- Link between a lifting arm and the squeegee of a floor scrubber. It lets the squeegee swing 9 degrees each way, and lets users take it off without tools.
- Datum: the upright 8 mm swing pin, which runs in a 10 mm bush. A second 8 mm pin on the arm, 58 mm behind, must stop the swing.
- The arm is a channel, open upward and 75 mm wide inside, with 6 mm bends. It hinges 75 mm ahead of the datum. Its floor lies 1 mm under the link, which swings between its walls; these reach 91 mm behind the datum.
- The squeegee's bar lies directly underneath, from about 115 mm behind the datum. Two hand knobs with M6 studs screw into it, 135 mm behind and 75 mm to each side.
- A 44 mm hose cuff rises from the bar 139 mm behind the datum, on the centre line. The squeegee comes off rearward.
- Loads: 6 kg when raised. A foot of 400 N on the lowered squeegee brings about 25 N m of bending to the front of the bar.
- Dirty water. 1,500 needed yearly.

Everything it touches is flat, so a laser-cut plate of 4.76 mm duplex stainless steel 1.4462 is enough, with no bends.

A narrow tongue holds the reamed 10 mm bush seat and an arc slot 8.4 mm wide, whose ends meet the second pin at 9 degrees. Behind it two arms reach out to the knobs. Their slots are open to the rear: loosen both knobs, and the squeegee slides out with knobs and all. Between the arms a notch 52 mm wide clears the hose cuff by 4 mm.

That notch has a price. Each arm hangs on a web only 12.7 mm wide. Raising 6 kg leaves it lightly stressed. Under a foot, each web takes half of the 25 N m as torsion, about 170 MPa in shear, where common 304 stainless steel yields near 120 MPa. Nor would the tongue bear it in 304: beside the arc slot only 23 mm of its width is left, and the 18 N m that remain there bend it to about 210 MPa, where 304 yields. The web has no room to grow: the notch's front edge lies just ahead of the cuff, and at full swing the arm's channel passes about 1 mm from the corner between tongue and web. So the strength comes from the steel: duplex 1.4462 yields near 260 MPa in shear and 450 MPa in bending, and bears the foot 1.5 times over in the webs and twice in the tongue. It costs more than 304, and the bush seat is harder to ream.

The model, in CadQuery:

```python
"""Carrier. Swings on the lifting arm; the squeegee's knobs slide into its two slots and are tightened by hand.
The swing pin stands at x = 175, y = 0; the underside lies at z = 58.4, and +x points to the rear."""

import math

import cadquery as cq

PLATE = 4.76  # duplex stainless steel 1.4462: under a foot, 304 would yield in the webs and beside the arc slot
CLEAR = {3: 3.4, 4: 4.5, 5: 5.5, 6: 6.6, 8: 9}
PIN_D = 8
BUSH_D = 10
BAR_Z = 33
BAR_T = 25.4
BAR_TOP = BAR_Z + BAR_T
KNOB_AT = (310, 75)
SWING_X, SWING_STOP, SWING = 175, 58, 9


def mirrored(half):
    """A closed outline from its half at +y."""
    return [p for p in half if p[1]] + [(x, -y) for x, y in half[::-1] if y]


def polar(r, angle):
    """A point around the swing pin."""
    a = math.radians(angle)
    return (r * math.cos(a), r * math.sin(a))


x, y = KNOB_AT
carrier = (
    cq.Workplane("XY", origin=(0, 0, BAR_TOP))
    .polyline(mirrored([(SWING_X - 18, 18), (SWING_X + SWING_STOP, 24.5), (275, 18), (292, y + 20), (x + 14, y + 20), (x + 14, 26), (288, 26)]))
    .close()
    .extrude(PLATE)
    .edges("|Z")
    .fillet(8)
)

# knob slots, open to the rear
knob_slots = (
    cq.Workplane("XY", origin=(0, 0, BAR_TOP))
    .pushPoints([(x + 20, -y), (x + 20, y)])
    .slot2D(40 + CLEAR[6], CLEAR[6])
    .extrude(PLATE)
)

# arc slot for the swing stop
half_angle = SWING - 0.2
outer = SWING_STOP + (PIN_D + 0.4) / 2
inner = SWING_STOP - (PIN_D + 0.4) / 2
arc_slot = (
    cq.Workplane("XY", origin=(SWING_X, 0, BAR_TOP))
    .moveTo(*polar(outer, -half_angle))
    .threePointArc((outer, 0), polar(outer, half_angle))
    .tangentArcPoint(polar(inner, half_angle), relative=False)
    .threePointArc((inner, 0), polar(inner, -half_angle))
    .tangentArcPoint(polar(outer, -half_angle), relative=False)
    .close()
    .extrude(PLATE)
)

# bush hole on the swing pin
bush_hole = cq.Workplane("XY", origin=(SWING_X, 0, BAR_TOP)).circle(BUSH_D / 2).extrude(PLATE)

result = carrier.cut(knob_slots).cut(arc_slot).cut(bush_hole)
```
